The wrist of a wafer-carrier robot turns on two 6006 bearings (30 x 55 x 13 mm) whose inner rings sit on a 30 mm post and are clamped by a locknut, and this part must hold those rings apart so that the bearings run without play. With the lower bearing's top face as datum, the upper bearing starts 10 mm higher; between them the turning hub has a shoulder of 48 mm bore that separates the outer rings by the same 10 mm, and the inner rings' faces are 38 mm across. The hand carries 100 N at 410 mm from the post's axis, in a clean room at 22 °C, and 60 wrists are built a year.

Play is what this ring has to prevent. The bearings' centres are only 23 mm apart and the load hangs 410 mm out, so 0.05 mm of play between them would let the carrier's centre drop by 0.05 x 410 / 23 = 0.9 mm. The load itself puts 100 x 410 / 23 = 1.8 kN on each bearing.

The length therefore matters most: nominally 10 mm, like the hub's shoulder. Facing the ring slightly shorter lets the locknut draw the inner rings together and preload the bearings.

The outside is 37 mm, so the ring bears on the inner rings alone and stays 5.5 mm clear of the turning hub. The bore is 30.1 mm, which slides over the post without a fit to hold.

It is turned and parted from stainless bar, then faced to length. Stainless 304 needs only passivation against rust; a coating would add to the length that was just set.

CAD program (CadQuery, mm):

```python
"""Wrist spacer."""

import cadquery as cq

B6006 = (30, 55, 13)
WRIST_BEARING_Z = (585, 608)


def span(pair):
    return abs(pair[1] - pair[0])


def bearing_spacer(bearing, heights):
    return (
        cq.Workplane("XY")
        .circle((bearing[0] + 7) / 2)
        .circle((bearing[0] + 0.1) / 2)
        .extrude(span(heights) - bearing[2])
    )


result = bearing_spacer(B6006, WRIST_BEARING_Z)
```
